The pinch lever of a wire feeder swings on a bush, and I'd like you to draw that bush. The lever is 1.5 steel sheet with a 6 mm reamed hole, chamfered 0.4 at the top. Its underside must run 3 mm above the feeder frame, on which the bush stands.

An M3 screw comes down through a washer, 9 across with a 3.2 hole, and through the bush and frame into a motor. That screw is pulled tight, yet the lever must stay free to turn.

The lever moves only 4 degrees, when a finger opens it to thread new wire. The spring and the wire together leave about 10 N sideways on the pivot. There is no oil. 400 pieces a year.

The screw has to clamp the bush, not the lever. So the journal is 1.7 long where the lever is 1.5 thick, and the washer lands on brass with 0.2 left for the lever.

Below the journal a shoulder, 10 across and 3 high, holds the lever at its height and gives it a broad face to slide on. The journal is 5.94 in the 6 mm hole. Its top 0.2 is tapered, to help the lever on.

The load is tiny: the chamfer leaves 1.1 of the hole to bear, and 10 N on 5.94 × 1.1 is about 1.5 MPa. Brass against steel runs dry at that pressure and for so few movements. The bush is turned from bar and faced to 4.7 long, with a 3.2 bore for the screw.

CAD program (FreeCAD, mm):

```python
"""Pivot bush."""

import FreeCAD as App
import Part
from FreeCAD import Vector

UP = Vector(0, 0, 1)
ORIGIN = Vector(0, 0, 0)

SHEET = 1.5
PIVOT_D = 6
LEVER_Z = 4.5
PIVOT_L = LEVER_Z + 0.2
PIVOT_BUSH_OUTLINE = [(10, 0), (10, LEVER_Z - SHEET), (PIVOT_D - 0.06, LEVER_Z - SHEET), (PIVOT_D - 0.06, LEVER_Z), (PIVOT_D - 0.36, PIVOT_L)]


def spin(outline, start=ORIGIN, along=UP):
    """Revolves (diameter, distance) points about a line."""
    points = [(0, outline[0][1]), *((d / 2, z) for d, z in outline), (0, outline[-1][1])]
    points = [Vector(r, 0, z) for r, z in points]
    half = Part.Face(Part.makePolygon(points + points[:1]))
    return half.revolve(start, along, 360)


outline = PIVOT_BUSH_OUTLINE
bore = Part.makeCylinder(3.2 / 2, PIVOT_L)

piece = spin(outline).cut(bore)

result = piece
Part.show(result)
```
